- Swings over a wheelchair's back tube and keeps it in the saddle of a clamp. Two to a machine, 1,200 a year.
- Datum: the hook's pivot axis; distances are forward and outward from it.
- Pivot: a sleeve 16 mm outside and 19.6 mm long, to be welded on.
- Stop pin: 6 mm, at 23.5 forward, 5 outward. It must stop the hook both shut and open, about 204 degrees apart.
- Sprung plunger: 9.5 mm nose, at 32 forward, 18 outward. It locks the shut hook against the stop pin.
- Saddle rim: an edge rounded to a 4 mm radius, centred 50 forward, 23 inward. The chair's tube is 22 to 25 mm and must not pass between rim and hook.
- Rubber cap: 3 mm thick all round, to be moulded on from 62 forward to the end of the tip.
- Load: 243 N forward from the tube.
- Handled daily, indoors and out.

Stop pin and plunger leave a gap of 5.25 mm between them, so a flat shank of 5 mm locks there with 0.25 play. The hook is therefore a strip, 18 mm wide, laser-cut and bent once, then welded to its sleeve and zinc-plated.

The shank runs 92 mm forward, past the tube. There it turns by 105 degrees, so the 50 mm tip leans back toward the saddle. The bare steel leaves about 22 mm at the rim, which the thinnest tube could just pass; the 3 mm rubber cap closes this to about 19 mm, but rubber gives and tears. As drawn, the steel therefore misses this need, and HOOK_L must come down from 92 to 90. That brings the tip 1.9 mm closer and leaves under 21 mm at the rim even without the cap; with the cap on, a 25 mm tube in the saddle still has over 1 mm of room. A hook whose cap is torn or missing must still be replaced before the machine carries anyone. Behind the pivot a tail reaches 26 mm, just far enough to land on the same stop pin when the hook is open.

Even with the 243 N at the very end of the tip, 46 mm from the shank, the bend sees 11 N m. On 18 × 5 mm that is about 150 MPa, which S355 carries with room for rough handling.

CAD program (CadQuery, mm):

```python
"""Hook. Open, its tail lies on the stop pin; shut, its shank."""

import math
import cadquery as cq

HOOK_T = 5
HOOK_W = 18
HOOK_SLEEVE_D = 16
HOOK_L = 92
HOOK_TIP = 50
HOOK_BEND = 105
HOOK_STOP_R = 24


def polar(centre, radius, angle):
    return (centre[0] + radius * math.cos(math.radians(angle)), centre[1] + radius * math.sin(math.radians(angle)))


def hook_path(start):
    """The outer face of the shut hook; x is outward and y forward. With its 3 mm rubber cap on, the tip closes over the saddle to a gap of 19, round a wheelchair tube of 22 to 25."""
    x = HOOK_SLEEVE_D / 2 + HOOK_T
    return (x, start), (x, HOOK_L), polar((x, HOOK_L), HOOK_TIP, 90 + HOOK_BEND)


tail, bend, tip = hook_path(-HOOK_STOP_R - 2)
inner_tail = polar(tail, HOOK_T, 180)
inner_bend = polar(bend, HOOK_T / math.cos(math.radians(HOOK_BEND / 2)), 180 + HOOK_BEND / 2)
inner_tip = polar(tip, HOOK_T, 180 + HOOK_BEND)
inside = HOOK_T + 1

hook = (
    cq.Workplane("XY")
    .polyline([tail, bend, tip, inner_tip, inner_bend, inner_tail])
    .close()
    .extrude(HOOK_W / 2, both=True)
    .edges(cq.selectors.NearestToPointSelector((*inner_bend, 0)))
    .fillet(inside)
    .edges(cq.selectors.NearestToPointSelector((*bend, 0)))
    .fillet(inside + HOOK_T)
)

result = hook
```
